Twelve suction cups must share one vacuum ejector on a carton gripper. Design the plate between them: light, airtight and at most 160 × 400 × 20 mm.

Datum: the plate's centre, y lengthwise. Below, cups 58 mm across screw in by M10 × 1 nipples, 6 mm long, at x = ±33 and y = ±31, ±93, ±155 mm. Above sits the ejector, 86 × 196 mm, with a 16 mm port at (0, 81).

Its four M6 screws, at (±30, ±60), come from below through steel sleeves: 10 mm across and long, with an 18 × 1.6 mm collar underneath. An O-ring, 15 mm outside and 2 mm thick, seals each sleeve at the top. A foam frame, 2 mm thick, 86 × 196 outside and 78 × 184 inside, is squeezed to about 1.35 mm.

Cartons of up to 15 kg; vacuum 0.6 bar; indoors. 1,000 a year.

Channels on top, threads below and bores from the ends suit milling from acetal plate: it is light, airtight and cuts cleanly. At 140 × 380 × 18 mm it just covers the cups.

A spine 16 mm wide and 12 mm deep leads from the port to four cross channels. The inner cups open straight into two of these. The outer eight lie partly or wholly beyond the ejector, so four bores from the ends join them to the other two channels; plugs close their M10 × 1 mouths. A single open pocket would have cut away the material round the screws.

Acetal creeps under screw load, so the steel sleeves carry it. Pockets 8 mm deep leave 10 mm of plate, exactly a sleeve's length. Seats 1.6 mm deep squeeze the O-rings, and a 1.35 mm rebate sets the foam's squeeze.

The thinnest wall, about 1.15 mm, lies between the end bores and the rebate. It needs a leak test.

The model, in build123d:

```python
"""Cup plate. The origin is the centre of its underside, on the cups' side; z points up to the ejector."""

import math
from collections import namedtuple
from build123d import *

SEAL_CORD = 2
EJECTOR_W = 86
EJECTOR_L = 196
CUP_PLATE = (140, 380, 18)
PLENUM, GALLERY_Z, PLATE_SCREWS = (78, 184, 12), 11, (60, 120)
PLENUM_SPINE, PLENUM_BRANCH, PLENUM_ROWS = 16, (60, 14), (-83, -31, 31, 83)  # the channels inside the gasket
PLENUM_REBATE = 1.35
SCREW_RING = 11
SCREW_RING_SEAT = 1.6
PLENUM_CORNER, PLATE_POCKET = 7, (19, 8)
LIMITER_HOLE = 10.1
CUP_ROW = 66
CUP_PITCH = 62
CUPS = 6
Holes = namedtuple("Holes", "places d depth thread pitch sink pocket reamed", defaults=(0, 0, 0, None, False))


def corners_of(size, z, up=True):
    return [Pos(a * size[0] / 2, b * size[1] / 2, z) * Rot(0 if up else 180, 0, 0) for a, b in ((1, 1), (-1, 1), (-1, -1), (1, -1))]


def chamfered(profile):
    """The corners of a profile; a third number breaks that corner by so much."""
    corners = []
    for before, here, after in zip(profile[-1:] + profile, profile, profile[1:] + profile[:1]):
        if len(here) == 2:
            corners.append(here)
            continue
        for other in (before, after):
            share = here[2] / math.dist(here[:2], other[:2])
            corners.append((here[0] + (other[0] - here[0]) * share, here[1] + (other[1] - here[1]) * share))
    return corners


def half_section(profile):
    """The sketch of (radius, z) corners that is revolved about z."""
    with BuildSketch(Plane.XZ) as section:
        Polygon(*chamfered(profile), align=None)
    return section.sketch


def drill(*patterns):
    """Cuts these holes in the part that is being built."""
    for holes in patterns:
        r, above = holes.d / 2, 1 if holes.sink else 0.1
        if holes.sink:
            wall = [(holes.sink / 2 + above, above), (r, r - holes.sink / 2)]
        elif holes.pocket:
            wall = [(holes.pocket[0] / 2, above), (holes.pocket[0] / 2, -holes.pocket[1]), (r, -holes.pocket[1])]
        else:
            wall = [(r, above)]
        if 0 < holes.thread < holes.depth:
            wall += [(r, -holes.thread), (r - holes.pitch / 2, -holes.thread)]
        with BuildPart(mode=Mode.PRIVATE) as tool:
            revolve(half_section([(0, above), *wall, (wall[-1][0], -holes.depth), (0, -holes.depth)]), Axis.Z)
        add([place * tool.part for place in holes.places], mode=Mode.SUBTRACT)


ON_FLOOR = (Align.CENTER, Align.CENTER, Align.MIN)
FLIP = Rot(180, 0, 0)


def cup_places():
    return [Pos(side * CUP_ROW / 2, (k - (CUPS - 1) / 2) * CUP_PITCH, 0) * FLIP for side in (1, -1) for k in range(CUPS)]


def gallery_places(end):
    return [Pos(side * CUP_ROW / 2, end * CUP_PLATE[1] / 2, GALLERY_Z) * Rot(-90 * end, 0, 0) for side in (1, -1)]


def cup_plate_holes():
    """Cup threads, the limiters' holes, the seats of their O-rings, and the plugged galleries that join the outer cups to the plenum."""
    reach = CUP_PLATE[1] / 2 - PLENUM_ROWS[-1] - 1
    return [Holes(cup_places(), 10, GALLERY_Z, 8.5, 1), Holes(corners_of(PLATE_SCREWS, 0, up=False), LIMITER_HOLE, CUP_PLATE[2], pocket=PLATE_POCKET),
            Holes(corners_of(PLATE_SCREWS, CUP_PLATE[2]), LIMITER_HOLE, 3, pocket=(SCREW_RING + 2 * SEAL_CORD, SCREW_RING_SEAT)),
            *(Holes(gallery_places(end), 10, reach, 10, 1) for end in (1, -1))]


def frame_outline(outside, inside):
    with BuildSketch(mode=Mode.PRIVATE) as outline:
        RectangleRounded(*outside, PLENUM_CORNER)
        RectangleRounded(*inside, PLENUM_CORNER, mode=Mode.SUBTRACT)
    return outline.sketch


with BuildPart() as manifold:
    Box(*CUP_PLATE, align=ON_FLOOR)
    with BuildSketch(Plane.XY.offset(CUP_PLATE[2])):
        Rectangle(PLENUM_SPINE, 2 * PLENUM_ROWS[-1])
        with Locations([(0, y) for y in PLENUM_ROWS]):
            SlotCenterToCenter(*PLENUM_BRANCH)
    extrude(amount=-PLENUM[2], mode=Mode.SUBTRACT)
    extrude(Pos(0, 0, CUP_PLATE[2]) * frame_outline((EJECTOR_W, EJECTOR_L), PLENUM[:2]), -PLENUM_REBATE, mode=Mode.SUBTRACT)
    drill(*cup_plate_holes())

result = manifold.part
```
